Backbone of a myoelectric hand, 200 a year, dry use with sweat. Millimetres from the wrist axis; z from the hand's lower end, y to its back.

- Wrist flange, z 18.5: M3 at x, y (±12.5, 0), (±11, 6); 2 mm pins (−16, 3.5), (16, 4.5).
- Four finger units, 12.5 wide, seat on y 0. Knuckles at x, z (−27.2, 130.5), (−7.3, 133.5), (12.2, 131), (31.5, 121.5), leaning −2.5, −1.5, 1, 4°. Below each knuckle: shoulder 11, M2.5 screws 16.5 and 24. Their 12 mm motors lie at y 9.
- Thumb bracket on y −3, x −14.8: M2.5 at z 50.5, 63.5; pins 45, 68.8. Its lock needs x < −18, z 41 to 59.
- M2, x, z: board (−4.7, 69), (29.7, 69), (2.4, 98.5); clamp (±14.5, 31); palm (−17.2, 112.6), (21.7, 108); back (−16.8, 100), (21, 96), (±16.5, 36.5). Palm posts, 2.2 screws: (±21.5, 32).

Load: 60 N at z 211, forward or back.

The two seating planes, y 0 and y −3, leave a 3 mm plate, which is too limp alone for 60 N at that height. The only free depth is between the motors, so two ribs rise there to y 9 and make the section 12 mm deep. Above z 67 they go on as lands to y 5. Their flanks are 12.6 mm apart and locate the 12.5 mm middle and ring units. The index and little units have a flank on their inner side only, and are pressed to it while their screws are tightened.

The lands start 6.3 and 4.0 mm wide and 8 mm deep, and are weakest at the bracket's upper pin, z 68.8. There 60 x 142 = 8.5 N m gives about 90 MPa without counting the rest of the plate, well inside 6061-T6.

At the foot the moment is 11.6 N m. The foot tips about its far edge, so the two farther M3 screws take about 580 N each, in threads 6.8 mm deep.

It is milled from the back, then the front, and the foot's holes are drilled in a jig. Inside corners are rounded for the cutter. Two windows open the plate. It is anodised against sweat.

The model, in build123d:

```python
"""Frame."""

import math
from collections import namedtuple
from build123d import *

Y = Vector(0, 1, 0)
Z = Vector(0, 0, 1)
PLAY = 0.03  # clearance round the locating pins, with room for retaining compound
COARSE = {1.6: 0.35, 2: 0.4, 2.5: 0.45, 3: 0.5, 4: 0.7}
FLANGE_TOP = 18.5
FOOT_SCREWS = [(-12.5, 0), (12.5, 0), (-11, 6), (11, 6)]
FOOT_DOWELS = [(-16, 3.5), (16, 4.5)]  # both behind the wrist axis, so that the frame goes on one way only
DOWEL_DEPTH = 4.5
CASE_W = 12.5
RAIL_END = 25.1
Finger = namedtuple("Finger", "name x z fan bent")
FINGERS = [Finger("index", -27.2, 130.5, -2.5, 73), Finger("middle", -7.3, 133.5, -1.5, 76), Finger("ring", 12.2, 131, 1, 75), Finger("little", 31.5, 121.5, 4, 77)]
KNUCKLE_Y = 2
LINK_PIN = 2
PIN_HOLE = LINK_PIN + PLAY
BASE_PIN, KNUCKLE_SCREWS = (-7, 36.1), (12.1, 19.6)
BRACKET_X, BRACKET_SCREWS, BRACKET_DOWELS = -14.8, (50.5, 63.5), (45, 68.8)
PLATE_FRONT, PLATE_BACK, LAND_Y, FOOT_Y, FRAME_R = -3, 0, 5, 9, 2.2
FOOT_X, FOOT_TOP, RIB_X, RIB_KNEE, RIB_TOP, EAR_X = 19, 28, 12.5, 41, 67, 24.3
PAWL_WAY = (-18, 59)  # the plate is cut away left of and below this corner
PAD_SCREWS = [(-17.2, 112.6), (21.7, 108)]
COVER_SCREWS = [(-16.8, 100, LAND_Y, 16.8), (21, 96, LAND_Y, 16.8), (-16.5, 36.5, FOOT_Y, 19.6), (16.5, 36.5, FOOT_Y, 19.6)]  # x, z, frame's face, seat
POST_SCREWS = [(-21.5, 32), (21.5, 32)]
CLAMP_SCREWS = [(-14.5, 31), (14.5, 31)]
MAIN_AT = (12.5, 77)
MAIN_HOLES = [(-17.2, -8), (17.2, -8), (-10.1, 21.5)]


def plus(a, b):
    return (a[0] + b[0], a[1] + b[1])


def outline(*corners):
    """A face through corners (u, v), or (u, v, radius) where they are rounded."""
    points, edges, ends = [Vector(*c[:2]) for c in corners], [], []
    for k, (c, p) in enumerate(zip(corners, points)):
        a, b = (points[k - 1] - p).normalized(), (points[(k + 1) % len(points)] - p).normalized()
        r, half = c[2] if len(c) > 2 else 0, math.radians(a.get_angle(b)) / 2
        ends.append((p + a * (r / math.tan(half)), p + b * (r / math.tan(half))))
        if r:
            edges.append(Edge.make_three_point_arc(ends[-1][0], p + (a + b).normalized() * (r / math.sin(half) - r), ends[-1][1]))
    edges += [Edge.make_line(ends[k - 1][1], ends[k][0]) for k in range(len(ends)) if (ends[k - 1][1] - ends[k][0]).length > 1e-6]
    return upright(Face(Wire(edges)))


def upright(face):
    return face if face.normal_at().Z > 0 else -face


def through(face, y0, y1):
    """A front view (x, z) drawn out from y0 to y1."""
    return Solid.extrude(Plane.XZ.offset(-y0) * face, Y * (y1 - y0))


Bore = namedtuple("Bore", "at way d depth kind blind", defaults=("drill", False))


def drilled(b):
    """The drill and its depth under a hole."""
    if b.kind == "tap":
        return b.d - COARSE[b.d], b.depth + (2 if b.blind else 3) * COARSE[b.d]
    return (round(b.d, 1) - 0.15, b.depth + 0.6) if b.kind == "ream" else (b.d, b.depth)


def bore(*bores):
    """Cuts holes in the piece being built."""
    for b in bores:
        d, depth = drilled(b)
        step = [(b.d / 2, b.depth)] * (b.kind != "drill") + [(d / 2, b.depth)] * (b.kind != "drill") + [(d / 2, depth), (0, depth + 0.3 * d)]
        profile = [(0, -0.6), (b.d / 2, -0.6), *(step if b.blind else [(b.d / 2, b.depth + 0.3), (0, b.depth + 0.3)])]
        add(Plane(Vector(b.at), z_dir=b.way) * Solid.revolve(Plane.XZ * outline(*profile), 360, Axis.Z), mode=Mode.SUBTRACT)


def knuckle(f):
    """A finger's base pin in the hand's frame."""
    return Pos(f.x, KNUCKLE_Y, f.z) * Rot(0, f.fan, 0)


def finger_drive(f):
    return knuckle(f) * Pos(0, -BASE_PIN[0], -BASE_PIN[1])


def on_plate(f, x, z):
    """A place on a finger's drive as (x, z) on the frame."""
    p = (finger_drive(f) * Pos(x, 0, z)).position
    return (p.X, p.Z)


PLATE_T = PLATE_BACK - PLATE_FRONT
GROOVE = CASE_W / 2 + 0.05
MAIN_SCREWS = [plus(MAIN_AT, p) for p in MAIN_HOLES]
FRAME_HOLES = [*(Bore((x, PLATE_BACK, z), -Y, 2.9, PLATE_T) for f in FINGERS for x, z in (on_plate(f, 0, s) for s in KNUCKLE_SCREWS)),
               *(Bore((BRACKET_X, FOOT_Y, z), -Y, 2.9, FOOT_Y - PLATE_FRONT) for z in BRACKET_SCREWS),
               *(Bore((BRACKET_X, PLATE_FRONT, z), Y, PIN_HOLE, DOWEL_DEPTH + 0.8, "ream", True) for z in BRACKET_DOWELS),
               *(Bore((x, PLATE_BACK, z), -Y, 2.4, PLATE_T) for x, z in POST_SCREWS),
               *(Bore((x, y, z), -Y, 2, 6.2, "tap", True) if y == FOOT_Y else Bore((x, y, z), -Y, 2, y - PLATE_FRONT, "tap") for x, z, y, seat in COVER_SCREWS),
               *(Bore((x, PLATE_FRONT, z), Y, 2, LAND_Y - PLATE_FRONT, "tap") for x, z in PAD_SCREWS),
               *(Bore((x, PLATE_FRONT, z), Y, 2, 4.4, "tap", True) for x, z in [*CLAMP_SCREWS, MAIN_SCREWS[2]]),
               *(Bore((x, PLATE_FRONT, z), Y, 2, PLATE_T, "tap") for x, z in MAIN_SCREWS[:2]),
               *(Bore((x, y, FLANGE_TOP), Z, 3, 6.8, "tap", True) for x, y in FOOT_SCREWS),
               *(Bore((x, y, FLANGE_TOP), Z, PIN_HOLE, DOWEL_DEPTH + 0.3, "ream", True) for x, y in FOOT_DOWELS)]
FRAME_WINDOWS = [[(-10, 35), (11.5, 35), (11.5, 50), (-10, 50)], [(0, 56), (14, 56), (14, 76), (0, 76)]]


def frame_edge():
    """The plate's outline: its top steps from one knuckle housing's shoulder to the next."""
    index, middle, ring, little = FINGERS
    top = [(*on_plate(f, x, RAIL_END), r) for f, x, r in ((little, 5, 1.5), (little, -9, FRAME_R), (ring, 9, 2), (ring, -6.5, 0), (middle, 6.5, 0), (middle, -6.5, 0), (index, 6.5, 0), (index, -6, 1.5))]
    return outline((-FOOT_X, FLANGE_TOP), (FOOT_X, FLANGE_TOP), (FOOT_X, 24, FRAME_R), (EAR_X, 29, 2), (EAR_X, 35, 1), (FOOT_X + 1.5, 35, FRAME_R), (FOOT_X + 1.5, 49, FRAME_R), (33, 49, 3), *top,
                   (-31, PAWL_WAY[1], 3), (*PAWL_WAY, FRAME_R), (PAWL_WAY[0], RIB_KNEE, FRAME_R), (-FOOT_X - 0.5, RIB_KNEE - 3), (-FOOT_X - 0.5, 35, FRAME_R), (-EAR_X, 35, 1), (-EAR_X, 29, 2), (-FOOT_X, 24, FRAME_R))


def beside(f, side, z, r=0):
    """A corner on the flank of a finger's groove."""
    return (f.x + side * GROOVE / math.cos(math.radians(f.fan)) + (z - f.z) * math.tan(math.radians(f.fan)), z, r)


index, middle, ring, little = FINGERS
with BuildPart() as frame:
    add(through(frame_edge(), PLATE_FRONT, PLATE_BACK))
    # The foot, and two deep ribs that run up between the motors and take the bending
    add(through(outline((-FOOT_X, FLANGE_TOP), (FOOT_X, FLANGE_TOP), (FOOT_X, RIB_KNEE - 3), beside(little, -1, RIB_KNEE + 8), beside(little, -1, RIB_TOP), beside(ring, 1, RIB_TOP), beside(ring, 1, RIB_KNEE, 3.2),
                        (RIB_X, RIB_KNEE - 3, 2), (RIB_X, FOOT_TOP, 3.2), beside(middle, -1, FOOT_TOP, 3.2), beside(middle, -1, RIB_TOP), beside(index, 1, RIB_TOP), beside(index, 1, RIB_KNEE, 3.2), (-FOOT_X, RIB_KNEE - 3, 2)), PLATE_BACK, FOOT_Y))
    # They go on as the lands between the knuckle housings, which locate them
    for left, right, low, r in ((index, middle, RIB_TOP, 0), (middle, ring, 94, 1.5), (ring, little, RIB_TOP, 0)):
        high = min(left.z, right.z) - 11.2
        add(through(outline(beside(left, 1, low, r), beside(right, -1, low, r), beside(right, -1, high, 1.5), beside(left, 1, high, 1.5)), PLATE_BACK, LAND_Y))
    for window in FRAME_WINDOWS:
        add(through(outline(*((*p, 3.2) for p in window)), PLATE_FRONT, PLATE_BACK), mode=Mode.SUBTRACT)
    bore(*FRAME_HOLES)

result = frame.part
```
